An actuator raises a plow blade by pulling on an 8 mm pin between two of these side pieces, which pass the pull into the blade's arm. Seen from the side with the pin as datum, the arm's flat top lies 38 mm below, and a curved plate of 341.5 mm radius bulges towards the pin: at the pin's height it is 35 mm ahead, and its centre lies 356 mm ahead and 116 mm above. When the blade rides over a bump, the pin must be free to move 20 mm forward relative to the arm, sloping 5° down towards its top. The actuator's body is wider than the gap between the pieces, and its end comes within 44 mm behind the pin. Each piece takes 1.7 kN at worst. 120 a year.

Lifting needs a firm end stop for the pin and floating needs free travel, so the hole becomes a slot. It is 8.4 mm wide with 20 mm between its end centres, set along the 5° line. The pin pulls on the rear end.

The piece is laser cut from 3 mm S235. At 1.7 kN the pin presses with 1,700 / (8 × 3) = 71 MPa. Behind the slot 6.8 mm of steel remains, sheared on two planes at 42 MPa.

The foot runs 62 mm along the arm, and the front edge is cut to the curved plate's radius, so both can be welded. Even if the foot took all the bending alone, 1,700 × 38 = 65 N·m would give 34 MPa.

The rear eye's radius is kept to 11 mm. With the blade floated up by the full 20 mm, it still stays about 13 mm clear of the actuator's body.

The model, in build123d:

```python
"""Lift lug, seen from the side.

The origin is the arm's pivot, not the pin: x runs forward along the arm, and y up from
the middle of its 3 mm top sheet, the web. The pin, at the rear end of its slot, lies at
(205.9, 39.3). The carrier is the curved plate.
"""

import math
from build123d import *

SHEET = 3
SLIP = 0.2  # play a side where a piece passes through a cut opening
PIVOT_Y = -133
PIVOT_Z = 277
PIN_D = 8
ARM_SLOPE = 15
BLADE_T = 2.5
BLADE_R = 335
BLADE_BELLY = -381
BLADE_Z = 282
BLADE_Y = BLADE_BELLY - BLADE_R
CARRIER_T = 4
CARRIER_R = BLADE_R + BLADE_T + CARRIER_T
LUG_FOOT, LUG_R = 62, 11
FLOAT = 20
EYE_Y = -124
EYE_Z = 341
ACTUATOR_SLOPE = 20
ACTUATOR_L = 232
ROD_Y = EYE_Y - ACTUATOR_L * math.cos(math.radians(ACTUATOR_SLOPE))
ROD_Z = EYE_Z - ACTUATOR_L * math.sin(math.radians(ACTUATOR_SLOPE))
PIN_HOLE = PIN_D + 2 * SLIP


def polar(radius, angle, about=(0, 0)):
    return about[0] + radius * math.cos(math.radians(angle)), about[1] + radius * math.sin(math.radians(angle))


def turned(point, angle):
    return polar(math.hypot(*point), math.degrees(math.atan2(point[1], point[0])) + angle)


def tangent(point, centre, radius, side):
    """Where a line from point touches the circle; side 1 passes it counter-clockwise."""
    far = math.dist(point, centre)
    return polar(radius, math.degrees(math.atan2(point[1] - centre[1], point[0] - centre[0]) + side * math.acos(radius / far)), centre)


ROLL_CENTRE = turned((PIVOT_Y - BLADE_Y, BLADE_Z - PIVOT_Z), ARM_SLOPE)
ROD_EYE = turned((PIVOT_Y - ROD_Y, ROD_Z - PIVOT_Z), ARM_SLOPE)


def on_carrier(height):
    """The point of the carrier's back at that height over the middle of the web."""
    return ROLL_CENTRE[0] - math.sqrt(CARRIER_R**2 - (height - ROLL_CENTRE[1]) ** 2), height


def lift_lug_corners():
    foot = on_carrier(SHEET / 2)
    return [(foot[0] - LUG_FOOT, foot[1]), foot, on_carrier(ROD_EYE[1] + LUG_R + 3)]


corners = lift_lug_corners()
onto, off = tangent(corners[-1], ROD_EYE, LUG_R, 1), tangent(corners[0], ROD_EYE, LUG_R, -1)
with BuildPart() as lug:
    with BuildSketch():
        with BuildLine():
            Polyline(off, *corners[:2])
            RadiusArc(corners[1], corners[2], CARRIER_R)
            Line(corners[2], onto)
            RadiusArc(onto, off, -LUG_R)
        make_face()
        with Locations(polar(FLOAT / 2, ARM_SLOPE - ACTUATOR_SLOPE, ROD_EYE)):
            SlotCenterToCenter(FLOAT, PIN_HOLE, ARM_SLOPE - ACTUATOR_SLOPE, mode=Mode.SUBTRACT)
    extrude(amount=SHEET)

result = lug.part
```
